Light from an LED inside each arm of a toy quadcopter has to leave through the arm's underside, by a round-ended window of 6 × 3.2 mm in a 1 mm wall. The lamp board lies parallel to that wall, its LED side 2.3 mm above the wall's inner face with the LED over the middle of the window, and its two support pins leave 12 mm free along the window. The lens is laid in from inside before the board goes on, and must stay put through landings; 400,000 a year.

With a board directly above, the lens can be trapped instead of glued or snapped in. A flange 7.8 × 5 mm and 1 mm thick rests on the inside of the wall. Two small posts rise from it to 0.1 mm below the board, so the lens cannot lift out. They stand on either side of the window's width, 3.2 mm apart, and leave the LED's place free.

The body below the flange is 0.1 mm smaller than the window all round. It passes through the wall and stands 0.6 mm proud, with its lower edge rounded to 0.6 mm.

Clear acrylic is moulded in a plain two-part tool, parted at the top of the flange. The gate sits on the flange's side, out of the light.

CAD program (OpenSCAD, mm):

```openscad
// Lamp lens. Lies in the window under an arm.

$fn = 96;
eps = 0.01;

WALL = 1;
ARM_BOTTOM = 26.5;
LAMP_Z = 29.8;
LENS_SIZE = [6, 3.2];
LENS_RIM = 0.9;
SLIP = 0.1;

length = LENS_SIZE[0];
width = LENS_SIZE[1];
top = LAMP_Z - SLIP - ARM_BOTTOM - WALL;
depth = WALL + 0.6;
fillet_r = 0.6;

module slot(length, width) {
    hull()
        for (side = [-1, 1])
            translate([side * (length - width) / 2, 0])
                circle(d = width);
}

// Round pin hanging below z = 0, with its lower edge rounded
module pin(r) {
    rotate_extrude()
        polygon(concat(
            [[0, eps], [0, -depth]],
            [for (i = [0:24])
                let (a = -90 + i * 90 / 24)
                [r - fillet_r + fillet_r * cos(a),
                 -depth + fillet_r + fillet_r * sin(a)]],
            [[r, eps]]
        ));
}

union() {
    linear_extrude(WALL)
        slot(length + 2 * LENS_RIM, width + 2 * LENS_RIM);

    for (side = [-1, 1])
        translate([0, side * (width + LENS_RIM) / 2, WALL - eps])
            linear_extrude(top - WALL + eps)
                square([length - width, LENS_RIM], center = true);

    hull()
        for (side = [-1, 1])
            translate([side * (length - width) / 2, 0, 0])
                pin(width / 2 - SLIP);
}
```
